The steel cabinet at the back of a cooking machine has a front and a rear top rail. Four short members join them. Two of these also carry the plates in which the machine's lifting arm turns. Six hundred are made a year, all alike.

- Clear distance between the rails: 337 mm. The rails are 40 mm high.
- Under each end of a member, a 40 mm square upright carries the rail, flush with the rail's inner face.
- The upper face lies level with the rails, under a 1.5 mm top sheet.
- A 15 mm thick bearing plate stands lengthwise on the member, its middle 2.5 mm off the member's centre line, and is welded on.
- The arm presses down through that plate with up to 5.9 kN, 300 mm behind the member's front end.
- The cabinet is closed but steamy, and is washed outside.

I make all four from 40 x 40 x 3 mm square tube in 304, sawn square at 337 mm. One section for loaded and unloaded places means one saw stop and no mix-ups.

The 40 mm height matches the rails. The tube's ends weld all round: at the sides against the rails' flat faces, at the top into the grooves at the rails' rounded corners, which open to 4 mm, and at the bottom in the corners with the uprights, whose ends cover the lower grooves. The upper welds are ground flush, so that the top sheet lies flat. The 40 mm width leaves the 15 mm plate fully on the tube, with 10 mm beside it on the nearer side for the weld.

The load sits close to the rear end, which keeps the bending small: 5.9 kN x 300 x 37 / 337 = 0.19 kN m. On a section modulus of about 4,860 mm³ that is 40 MPa, even if the plate is taken as a point load. A closed tube also resists the twist of the plate's 2.5 mm offset, which a flat bar or an angle would do poorly.

CAD program (CadQuery, mm):

```python
"""Cabinet tie, drawn along z from its front end at z = 0; +y is up."""

import cadquery as cq

WALL = 3
TUBE_R = 4
CAB_X0 = 715
CAB_X1 = 1135
SKIN = 1.5
STUD = 40  # square tube of the cabinet's frame
STUD_X = (CAB_X0 + SKIN + STUD / 2, CAB_X1 - SKIN - STUD / 2)

w = STUD
h = STUD
length = STUD_X[1] - STUD_X[0] - STUD
wall = WALL

bore = (
    cq.Workplane("XY")
    .rect(w - 2 * wall, h - 2 * wall)
    .extrude(length)
    .edges("|Z")
    .fillet(TUBE_R - WALL)
)

piece = (
    cq.Workplane("XY")
    .rect(w, h)
    .extrude(length)
    .edges("|Z")
    .fillet(TUBE_R - WALL + wall)
    .cut(bore)
)

result = piece
```
